Inside a sealed drive unit, a gearmotor has to be held in line with an output shaft that runs in its own bearings. We need the part that holds it, 60,000 a year.

Take the motor's front face as zero, positive toward the output, in mm. The motor has a boss 7 across and 2.5 high, and two M3 holes 17 apart, 5 deep. The bearing housing's flat face is at 3. A pocket 30.6 across in the motor's shell lies behind it, with a ledge at 0 outside a 27.2 bore.

The rear ball bearing ends flush with the housing's face. Its outer ring, 16 across, must be kept from sliding out; its inner ring and the 8 mm shaft must turn freely. The housing has two holes, 2.9 across and 2.2 deep, on a radius of 13, opposite each other and 60 degrees from the motor's screw line.

Stall torque is 0.28 N m. The shaft, not this part, must centre the motor. It stays dry.

The part sits in a 3 mm gap, takes the motor's torque and closes a bearing seat, so it has to be stiff and must not creep under its screws. I mould it in glass-filled nylon: a disc 30 mm across and 3 mm thick, clamped between the housing and the shell's ledge.

The motor is held by two countersunk M3 screws, sunk 0.4 mm below the face to stay clear of the housing and the bearing. A recess 13 mm across and 0.4 deep frees the shaft and the inner ring. Outside it the face, broken only by the two countersinks, bears on the outer ring and traps it. A 7.2 mm hole clears the motor's boss.

Two pegs stop the disc from turning. They are loose in their holes, so one may touch first and carry the whole stall torque: 0.28 / 0.013 = 22 N, about 4.4 MPa in shear at 2.5 mm across, which the nylon bears easily. In the 2.9 mm holes they have 0.2 mm of play all round, as the disc has 0.3 in its pocket, so the motor can follow the shaft.

CAD program (build123d, mm):

```python
"""Motor carrier. Carries the gearmotor and traps the rear bearing's outer ring.
z points to the output; the motor's front face, the brief's zero, lies at z = -25.5."""

import math
from build123d import *

DRAFT = 1
FLANGE_Z = -22.5
CARRIER_D, CARRIER_T, CARRIER_PEG_R, CARRIER_SINK = 30, 3, 13, 0.4
MOTOR_Z = FLANGE_Z - CARRIER_T
MOTOR_SCREW_PITCH = 17
BOTH = (1, -1)


def polar(radius, angle):
    return radius * math.cos(math.radians(angle)), radius * math.sin(math.radians(angle))


def circles(d, z=0, at=((0, 0),)):
    with BuildSketch(Plane.XY.offset(z)) as sketch:
        with Locations(*at):
            Circle(d / 2)
    return sketch.sketch


def polygon(points, plane=Plane.XY):
    """A point with a third number is a corner of that radius."""
    with BuildSketch(plane) as sketch:
        with BuildLine():
            Polyline(*[p[:2] for p in points], close=True)
        make_face()
        for x, y, r in (p for p in points if len(p) > 2):
            fillet(sketch.vertices().sort_by_distance((x, y, 0))[0], r)
    return sketch.sketch


def tapered(sketch, amount, angle=DRAFT, way=(0, 0, 1)):
    """The sketch extruded along way; it narrows by the draft angle as it goes."""
    way, solids = Vector(way) * math.copysign(1, amount), []
    for face in sketch.faces():
        with BuildPart() as body:
            extrude(face, abs(amount), dir=way)
            if angle:
                draft(body.faces().filter_by(lambda f: abs(f.normal_at().dot(way)) < 0.01), Plane(face.center(), z_dir=way), angle)
        solids += body.solids()
    return Part(solids)


def turned(points):
    """A profile of (radius, z) revolved about z."""
    with BuildPart() as body:
        revolve(polygon(points, Plane.XZ), Axis.Z)
    return body.part


def carrier_pegs():
    return [polar(CARRIER_PEG_R, a) for a in (60, 240)]


def motor_screws():
    return [(s * MOTOR_SCREW_PITCH / 2, 0) for s in BOTH]


top = FLANGE_Z - CARRIER_SINK
with BuildPart() as carrier:
    extrude(circles(CARRIER_D, MOTOR_Z), CARRIER_T)
    extrude(circles(13, FLANGE_Z), -CARRIER_SINK, mode=Mode.SUBTRACT)
    extrude(circles(7.2, MOTOR_Z), CARRIER_T, mode=Mode.SUBTRACT)
    with Locations(*motor_screws()):
        add(turned([(0, MOTOR_Z), (1.6, MOTOR_Z), (1.6, top - 1.76), (3.36, top), (3.4, FLANGE_Z), (0, FLANGE_Z)]), mode=Mode.SUBTRACT)  # ISO 10642 M3
    add(tapered(circles(2.5, FLANGE_Z, carrier_pegs()), 2, 3))

result = carrier.part
```
